Please cover the electronics on an airship's tray. The deck is flat, 240 mm long (x) and 103 mm wide (y); measure from its middle.

A strapped battery fills x −80 to −8 and y −39 to −3, and is 26.5 mm high. A circuit board fills x 14 to 118 and y −34 to 34. Cable loops rise to 30 mm. A signal lamp of 5 mm diameter stands at x 39, y 16 and is 40 mm high; it must be seen from outside.

The battery's plug and the rotor cables leave over the edge at −y, between x 0 and 103, up to 27 mm high. A safety plug sticks out past the end at +x. Both plugs have to be pulled with the cover on.

The cover comes off by hand at every battery change. It needs air through it, and hardly any weight. Five a year.

Five a year doesn't justify a mould, so I laser-cut 0.5 mm ABS sheet and fold it hot, four bends in all. It comes to about 19 g.

The section is a hat with two feet 10 mm wide, which fill the deck's 103 mm from edge to edge. Inside, the walls stand 39.8 mm from the middle, so the battery strap at 39 mm just clears. The feet sit 2 mm above the deck, which leaves room for small hook-and-loop pads at the corners; two fingers can peel it off.

The underside of the top is 38 mm above the deck, over the cable loops. The lamp is taller, so it looks out through an 8 mm hole.

Both ends are open, for air and for the safety plug. The wall at −y has a notch from x −8 to 105, up to 31 mm high, which clears the battery plug and the cables. It stops 15 mm before the end, so that corner keeps its foot.

The model, in CadQuery:

```python
"""Hood. Open at both ends, and held on the deck by hook-and-loop; the deck is z = 0."""

from math import asin, cos, degrees, radians, sin
import cadquery as cq

HULL_ARCS = [(230, 60), (390, 40), (860, 25), (2200, 13), (5600, 0),  # tangent arcs: radius, slope at the end
             (10000, -7), (14000, -11), (4300, -20), (300, -45)]
PATCH_T = 0.4
FIN_T = 2
BANNER_PATCHES = [(1190, 44), (1975, 43), (3343, 33.5), (3960, 35)]  # station, angle
TRAY_X = BANNER_PATCHES[1][0]
TRAY_SPLAY = 4.8
TRAY_T = 0.5
TRAY_L = 240
TRAY_R = 1.2
DECK_Z, FLANGE_CLEAR = 15, 1
HOOD_T, HOOD_R, HOOD_H, HOOD_FOOT = 0.5, 4, 36, 10
HOOD_PAD = (14, HOOD_FOOT, 2)  # hook-and-loop at the four corners only, so that two fingers peel the hood off
HOOD_NOTCH_X, HOOD_NOTCH_Z = (-8, TRAY_L / 2 - HOOD_PAD[0] - 1), 31  # for the pack's plug and the harness
BOARD_AT = (66, 0)
LAMP_AT = (-27, 16)
LAMP_D = 5


def hull_arcs(profile):
    """Each arc of the meridian as centre x, centre r, radius, first slope, last slope. The last arc closes the tail."""
    x, r, first, arcs = 0, 0, 90, []
    for radius, last in [*profile, (None, -90)]:
        a, b = radians(first), radians(last)
        radius = radius or r / cos(a)
        cx, cr = x + radius * sin(a), r - radius * cos(a)
        arcs.append((cx, cr, radius, first, last))
        x, r, first = cx - radius * sin(b), cr + radius * cos(b), last
    return tuple(arcs)


ARCS = hull_arcs(HULL_ARCS)


def skin(x, arcs=ARCS):
    """The hull's radius and slope at a station."""
    cx, cr, radius, *_ = next(a for a in arcs if x <= a[0] - a[2] * sin(radians(a[4])))
    slope = asin((cx - x) / radius)
    return cr + radius * cos(slope), degrees(slope)


def tray_section():
    """Y and Z of a flange's inner edge, the flange's length, and the flat deck's width. The skin under the deck's middle is the origin."""
    r, lean, aside = skin(TRAY_X)[0], radians(TRAY_SPLAY), FIN_T / 2 + TRAY_T
    reach = r + PATCH_T + FLANGE_CLEAR
    y, z = aside * cos(lean) - reach * sin(lean), reach * cos(lean) + aside * sin(lean) - r
    flange = (DECK_Z - TRAY_T - TRAY_R * (1 + sin(lean)) - z) / cos(lean)
    return (y, z), flange, -2 * (y - flange * sin(lean) + TRAY_R * cos(lean))


TRAY_DECK = tray_section()[2]
HOOD_WALL = HOOD_H - HOOD_R - TRAY_R - HOOD_T
HOOD_TOP = TRAY_DECK - 2 * (HOOD_FOOT + TRAY_R + HOOD_T + HOOD_R)
HOOD_NOTCH_L, LAMP_HOLE_D = HOOD_NOTCH_X[1] - HOOD_NOTCH_X[0], LAMP_D + 3
LAMP_HOLE_AT = (BOARD_AT[0] + LAMP_AT[0], BOARD_AT[1] + LAMP_AT[1])

FOOT_OUTER, TOP_OUTER = TRAY_R + HOOD_T, HOOD_R + HOOD_T  # outer radii of the folds

hood = (
    cq.Workplane("YZ")
    .moveTo(-TRAY_DECK / 2, HOOD_PAD[2])
    # underside, from foot to foot
    .hLine(HOOD_FOOT)
    .tangentArcPoint((FOOT_OUTER, FOOT_OUTER))
    .vLine(HOOD_WALL)
    .tangentArcPoint((HOOD_R, HOOD_R))
    .hLine(HOOD_TOP)
    .tangentArcPoint((HOOD_R, -HOOD_R))
    .vLine(-HOOD_WALL)
    .tangentArcPoint((FOOT_OUTER, -FOOT_OUTER))
    .hLine(HOOD_FOOT)
    # and back over the outside
    .vLine(HOOD_T)
    .hLine(-HOOD_FOOT)
    .tangentArcPoint((-TRAY_R, TRAY_R))
    .vLine(HOOD_WALL)
    .tangentArcPoint((-TOP_OUTER, TOP_OUTER))
    .hLine(-HOOD_TOP)
    .tangentArcPoint((-TOP_OUTER, -TOP_OUTER))
    .vLine(-HOOD_WALL)
    .tangentArcPoint((-TRAY_R, -TRAY_R))
    .hLine(-HOOD_FOOT)
    .close()
    .extrude(TRAY_L / 2, both=True)
)

notch = (
    cq.Workplane("XZ", origin=(HOOD_NOTCH_X[0], 0, HOOD_NOTCH_Z - 2 * HOOD_H))
    .rect(HOOD_NOTCH_L, 2 * HOOD_H, centered=False)
    .extrude(TRAY_DECK)
    .edges("|Y")
    .fillet(4)
)
lamp_hole = cq.Workplane("XY", origin=(*LAMP_HOLE_AT, HOOD_H)).circle(LAMP_HOLE_D / 2).extrude(HOOD_R)

result = hood.cut(notch).cut(lamp_hole)
```
